- One long side of the floor frame of a 1000 kg scissor lift table, and the track for a lower roller. 500 a year.
- Datum: x from the table's middle, y inward from the frame's outer edge, z up from the floor.
- Roller: 60 mm diameter, axle at z = 36, y = 44.5 to 75.5, running from x = -554 to -158. Its bolt head reaches out to y = 11.5, its M12 nut in to y = 93.3 and the bolt's tip to y = 99.
- Load: with the table raised, 9.81 kN x 540 / 698 / 2 = 3.8 kN. Allow 5 kN for the frames and uneven loads.
- Hinge block, 45 x 30 mm: x = 540, y = 110, foot at z = 6.
- Corner post, 30 x 50 mm: x = 594, y = 32. Its lower outer edge is cut off, 6 x 6 mm, to clear the rail's bend.
- Cross members meet the rail at y = 120; end bars at x = ±619.
- Limit switch strap: M6 bolts at x = -125 and -25, z = 24, put in from inside.
- M12 floor anchors at (-250, 102) and (470, 50).
- Dry concrete floor. A crane lifts the table by its posts.

The roller's axle is 36 mm up and its radius is 30 mm, so the track must lie at 6 mm. A 6 mm S235 sheet flat on the concrete gives exactly that, and the floor backs it under the 5 kN roller.

I laser-cut the blank and fold it once. The 120 mm flange reaches the cross members and carries roller, post and most of the hinge block's foot. The 52 mm lip stiffens the rail while it hangs from a crane: the flange alone has 120 x 6³ / 12 = 2160 mm⁴, the angle about 180,000. The lip's inner face stays 5.5 mm from the roller's bolt head.

The lip also takes the switch strap in M6 threads, tapped after bending. There are four, of which the strap uses the middle two.

The anchor holes are 14 mm. At x = -250 the bolt's head stands 16 mm clear of the passing roller. The roller's own nut and bolt tip pass over it: the nut comes down to z = 25.6, and the anchor's head with its washer ends at 6 + 2.5 + 7.5 = 16 mm. A stud anchor could stand up into their way, so only anchors with heads go here. A third 14 mm hole, at x = -573, lies under the parked roller and takes no bolt head.

The part in OpenSCAD (millimetres):

```openscad
// Near side rail.

$fn = 96;

BASE_L = 1250;
BASE_W = 640;
BASE_H = 52;
BASE_T = 6;
RAIL_W = 120;
RAIL_R = 8;
ANCHOR_D = 14;
ANCHORS = [[-573, 250], [-250, 218], [470, 270]];  // x, and distance from the table's middle line; the roller parks over the first hole, and the others take M12 anchors with heads
SWITCH_HOLES_X = [-175, -125, -25, 25];
SWITCH_HOLES_Z = 24;
eps = 0.1;

function arc(c, r, from, to, n = $fn / 4) =
    [for (i = [0 : n]) let (a = from + (to - from) * i / n) c + r * [cos(a), sin(a)]];

module section() {
    bend = [BASE_T + RAIL_R, BASE_T + RAIL_R];  // common centre of the inner and outer radius
    polygon(concat(
        [[RAIL_W, 0], [RAIL_W, BASE_T]],
        arc(bend, RAIL_R, 270, 180),
        [[BASE_T, BASE_H], [0, BASE_H]],
        arc(bend, RAIL_R + BASE_T, 180, 270)
    ));
}

module rail() {
    difference() {
        rotate([90, 0, 90])
            linear_extrude(height = BASE_L - 2 * BASE_T, center = true)
                section();

        for (p = ANCHORS)
            translate([p[0], BASE_W / 2 - p[1], -eps])
                cylinder(d = ANCHOR_D, h = BASE_T + 2 * eps);

        // M6, for the limit switch's bracket
        for (x = SWITCH_HOLES_X)
            translate([x, -eps, SWITCH_HOLES_Z])
                rotate([-90, 0, 0])
                    cylinder(d = 6, h = BASE_T + 2 * eps);
    }
}

rail();
```
